- Holds a cable clamp beside a robot's elbow, where a 22 mm cable swings in from the lower arm and turns into the housing's front window.
- Datum: the elbow axis at the window's mid-plane. x sideways, y to the back, z up.
- Window cheek: inner face at x = -42, outer face near x = -63, with two M5 threads in the inner face at y = -254 and -230, z = 59. Its front edge lies at y = -272 there and at -277 for z = 74.
- Clamp: foot 52 × 30, two M5 screws 38 mm apart. Its centre belongs at x = -100, y = -259, z = 85. It faces forwards and outwards at 45°, and the cable rises 26° towards the window.
- The cable tugs with about 30 N as the elbow moves.
- 500 a year; factory air; people work beside the moving arm.

The threads are inside the window and the clamp is outside it, so the bracket has to reach round the front of the cheek. A strip of 2 mm DC01, 30 mm wide, does this with two bends: 90° at the window's edge, then 45° to face the cable. Laser and press brake suit the volume.

The cross leg's inner face is at y = -288, at least 11 mm in front of the cheek, so the casting's scatter can't reach it.

A 30 N tug on the cable acts up to 73 mm from the first bend. On 30 × 2 mm that gives 2190 Nmm / 20 mm³ = 110 MPa, which mild steel stands.

At the clamp the strip widens to a plate 64 mm long and 72 mm high, so the slanted foot has room. The sheet is too thin for a good M5 thread, so two 6.4 mm holes take clinch nuts.

The plate's lower outer corner stands about 60 mm outside the cheek, where a square one could cut someone beside the arm. So it has the same 8 mm radius as the upper two, and all edges are deburred after the laser.

CAD program (CadQuery, mm):

```python
"""Cable guide."""

import math
import cadquery as cq

SHEET = 2
GUIDE_PATH, GUIDE_Z = [(-40, -212), (-40, -290), (-69, -290)], (44, 74)
GUIDE_SLANT, GUIDE_LEG, GUIDE_PLATE, GUIDE_CLAMP = 135, 76, 116, (44, -85)  # the leg that carries the clamp
GUIDE_SCREWS = [(-254, 59), (-230, 59)]  # y, z
CLEARANCE = 5.5  # M5
CLINCH = 6.4  # M5: hole
CLAMP_SCREWS = 38
CLAMP_TURN = 116

(foot_x, foot_y), (_, base_y), (bend_x, _) = GUIDE_PATH
slant = math.radians(GUIDE_SLANT)
along = (math.cos(slant), math.sin(slant))
outward = (-math.sin(slant), math.cos(slant))

# x runs up the slanted leg, y points down, the normal points out of the guide
GUIDE_FACE = cq.Plane(origin=(bend_x, base_y, 0), xDir=(*along, 0), normal=(*outward, 0))

# the strip ends within the plate, short of its round outer corners; all edges are deburred
end = (bend_x + (GUIDE_LEG - 16) * along[0], base_y + (GUIDE_LEG - 16) * along[1])
inner_end = (end[0] - SHEET * outward[0], end[1] - SHEET * outward[1])
inner_bend = (bend_x + SHEET * math.tan((math.pi - slant) / 2), base_y + SHEET)

guide = (
    cq.Workplane("XY", origin=(0, 0, GUIDE_Z[0]))
    .polyline([
        end, (bend_x, base_y), (foot_x, base_y), (foot_x, foot_y),
        (foot_x - SHEET, foot_y), (foot_x - SHEET, base_y + SHEET), inner_bend, inner_end,
    ])
    .close()
    .extrude(GUIDE_Z[1] - GUIDE_Z[0])
    .edges("|Z").edges(">>Y[1]").fillet(SHEET)
    .edges("|Z and <Y").fillet(2 * SHEET)
)

outline = (
    cq.Sketch()
    .push([((12 + GUIDE_LEG) / 2, -(GUIDE_Z[0] + GUIDE_PLATE) / 2)])
    .rect(GUIDE_LEG - 12, GUIDE_PLATE - GUIDE_Z[0])
    .reset()
    .vertices(">X or <Y")
    .fillet(8)
)
guide = guide.union(cq.Workplane(GUIDE_FACE).placeSketch(outline).extrude(-SHEET))

screw_holes = (
    cq.Workplane("YZ", origin=(foot_x, 0, 0))
    .pushPoints(GUIDE_SCREWS)
    .circle(CLEARANCE / 2)
    .extrude(-SHEET)
)
nut_holes = (
    cq.Workplane(GUIDE_FACE)
    .center(*GUIDE_CLAMP)
    .polarArray(CLAMP_SCREWS / 2, CLAMP_TURN, 360, 2)
    .circle(CLINCH / 2)
    .extrude(-SHEET)
)

result = guide.cut(screw_holes).cut(nut_holes)
```
